- The curved top and sides of a cover over a positioner's tilt motor; a flange and a closing panel are welded to it.
- Measured from the tilt axis and the upright's outer face.
- Flange: 2 thick on the upright, opening with a 136 radius arch and straight sides.
- Closing panel: fits inside, 271.6 wide with a 135.8 radius arch. Its end wall's outer face is 392 out, and its floor's underside 190 below the axis.
- Inside: a gearbox adapter of 120 radius, and a 2.3 kW motor reaching 348 out that must lose its heat.
- Cables leave through a hole in the upright, 46 by 34, centred 110 to one side and 170 below the axis.
- Work swings past no nearer than 242 from the axis.
- Spatter falls from above. One per machine, 200 a year.

Motor heat has to get out while spatter stays out, which decides where the openings go. The shell is 2 mm DC01: a flat blank of about 810 by 390, louvred on a turret press while still flat, then rolled.

Its outside radius of 138 gives 136 inside, in line with the flange's opening. That clears the adapter by 16 mm and the cable hole's outer edge by 3. The arch continues in straight sides to 190 below the axis, past the hole's lower edge at 187. The shell starts on the flange's face and ends flush with the end wall, so both seams are easy to reach.

All 42 louvres are in the flat sides, three columns of seven on each, where rolling doesn't distort them. They open downward, so falling spatter slides over their hoods. They stand 5 mm out, which puts their farthest corners 228 from the axis, so the work clears them by at least 14. The shell's lower edges reach farther, 235 from the axis, and clear it by at least 7.

The model, in build123d:

```python
"""Tilt cover shell."""

from functools import cache
from build123d import *

EDGE_BREAK = 0.3  # on the cut edges that a hand meets; brushed by hand, as the shell is too large to tumble
SHEET_T = 2
LOUVRE_L, LOUVRE_W, LOUVRE_H, LOUVRE_PITCH = 50, 12, 5, 22
ARCH_R = 138
TILT_COVER_L, TILT_COVER_DROP = 392, 190
TILT_LOUVRE_COLUMNS = [70 + 123 * i for i in range(3)]
TILT_LOUVRE_ROWS = [-39 - LOUVRE_PITCH * i for i in range(7)]


def arch(radius, drop):
    """A half circle about the origin on straight sides."""
    with BuildSketch() as shape:
        with BuildLine():
            Polyline((-radius, 0), (-radius, -drop), (radius, -drop), (radius, 0))
            ThreePointArc((radius, 0), (0, radius), (-radius, 0))
        make_face()
    return shape.sketch


def break_rims(sheet):
    """Breaks both edges of each cut face of a folded or rolled sheet."""
    def across(edge):
        return edge.geom_type == GeomType.LINE and abs(edge.length - SHEET_T) < 0.001

    rims = [face.edges() for face in sheet.faces() if any(map(across, face.edges()))]
    chamfer([edge for rim in rims for edge in rim if not across(edge)], EDGE_BREAK)


@cache
def louvre_hood(lip_break=0):
    with BuildPart() as hood:
        with BuildSketch(Plane.YZ):
            Polygon((-LOUVRE_W / 2, 0), (LOUVRE_W / 2, 0), (-LOUVRE_W / 2, LOUVRE_H), align=None)
        extrude(amount=LOUVRE_L / 2, both=True)
        with BuildSketch(Plane.XZ):
            Trapezoid(LOUVRE_L, LOUVRE_H, 45, align=(Align.CENTER, Align.MIN))
        extrude(amount=LOUVRE_W / 2, both=True, mode=Mode.INTERSECT)
        if lip_break:
            chamfer(hood.faces().sort_by(Axis.Y)[0].edges().sort_by(Axis.Z)[1:], lip_break)
    return hood.part


def louvres(places):
    """Louvres that rise along the z of each place and open against its y."""
    add([place * louvre_hood(EDGE_BREAK) for place in places])
    add([place * Pos(0, 0, -SHEET_T) * louvre_hood() for place in places], mode=Mode.SUBTRACT)


length = TILT_COVER_L
drop = TILT_COVER_DROP
columns = TILT_LOUVRE_COLUMNS
rows = TILT_LOUVRE_ROWS

with BuildPart() as shell:
    with BuildSketch(Plane.XY.offset(SHEET_T)):
        add(arch(ARCH_R, drop))
        add(arch(ARCH_R - SHEET_T, drop), mode=Mode.SUBTRACT)
    extrude(amount=length - SHEET_T)
    break_rims(shell)
    if columns:
        louvres([Plane((s * ARCH_R, y, z), x_dir=(0, 0, -s), z_dir=(s, 0, 0)).location for s in (-1, 1) for y in rows for z in columns])

result = shell.part
```
